This plate carries a robot arm on a sheet-metal table and passes its load into the frame below. All positions are from the arm's axis, with angles from the table's long edge.

Above: the arm's foot, 149 mm across, held by four M8 screws on a 132 mm circle, the first at 26°. Two 8 mm dowels on the same circle, at 71° and 251°, locate it. Below: the table sheet, with eight M5 threads under it on a 172 mm circle, the first at 0°. The arm's cable comes up the middle, and fingers must reach its plug from below through the table's 80 mm opening.

A hard stop tilts the arm on its foot with up to about 250 N m, in any direction. The table's nearest edges are 128 and 132 mm from the axis. The arm must come off without disturbing the plate. 500 a year, indoors.

The plate has to hold threads for the arm and spread 250 N m over the frame's screws. I take 10 mm S235, laser cut to 232 mm square with 8 mm cut corners, which stays inside the table's edges.

Ten millimetres give an M8 thread 1.25 diameters of depth. Even if one M8 took the whole moment across the foot, it would see 250 / 0.14 = 1.8 kN, which is modest for its size. The dowel holes are reamed 0.01 under 8 mm, so the dowels stay in the plate when the arm comes off.

The M5 screws stand outside the foot's rim, so the plate is fixed first and stays put. Their heads sink into 10 mm counterbores, 5.2 mm deep, and 4.8 mm of steel remains under them. The holes are 6 mm, for some play over the frame's welded threads.

An 80 mm hole in the middle continues the table's opening. Four diagonal slots, 9 mm wide, lie toward the corners. Drilling, tapping and reaming share one jig; powder coat follows, with the M8 threads and the dowel holes plugged, since a coat of 0.06 to 0.1 mm on their walls would spoil both.

CAD program (CadQuery, mm):

```python
"""Base plate."""

import cadquery as cq

CLEAR = {2: 2.4, 2.5: 2.9, 3: 3.4, 4: 4.5, 5: 5.5, 6: 6.6, 8: 9}
HEAD = {2: 3.8, 2.5: 4.5, 3: 5.5, 4: 7, 5: 8.5, 6: 10, 8: 13}  # ISO 4762
PIN = 0.01
FOOT_CIRCLE = 132
FOOT_DOWEL_TURN = 45
FOOT_TURN = 26
PLATE, PLATE_T, PLATE_CORNER, PLATE_CIRCLE, PLATE_SLOT = 232, 10, 8, 172, (9, 100, 144)
CABLE_PORT = 80  # fingers reach the plug's nut from below


def sunk(m):
    """Counterbore for a socket cap screw."""
    return HEAD[m] + 0.5, m + 0.2


width, inner, outer = PLATE_SLOT

plate = (
    cq.Workplane("XY")
    .box(PLATE, PLATE, PLATE_T, centered=(True, True, False))
    .edges("|Z")
    .chamfer(PLATE_CORNER)
    .faces(">Z")
    .workplane(origin=(0, 0, 0))
    .tag("top")
    .polarArray((inner + outer) / 2, 45, 360, 4)
    .slot2D(outer - inner + width, width)
    .cutThruAll()
    .workplaneFromTagged("top")
    .hole(CABLE_PORT)
    .workplaneFromTagged("top")
    .polarArray(PLATE_CIRCLE / 2, 0, 360, 8)
    .cboreHole(CLEAR[5] + 0.5, 10, sunk(5)[1])
    .workplaneFromTagged("top")
    .polarArray(FOOT_CIRCLE / 2, FOOT_TURN, 360, 4)
    .hole(8)
    .workplaneFromTagged("top")
    .polarArray(FOOT_CIRCLE / 2, FOOT_TURN + FOOT_DOWEL_TURN, 360, 2)
    .hole(8 - PIN)
)

result = plate
```
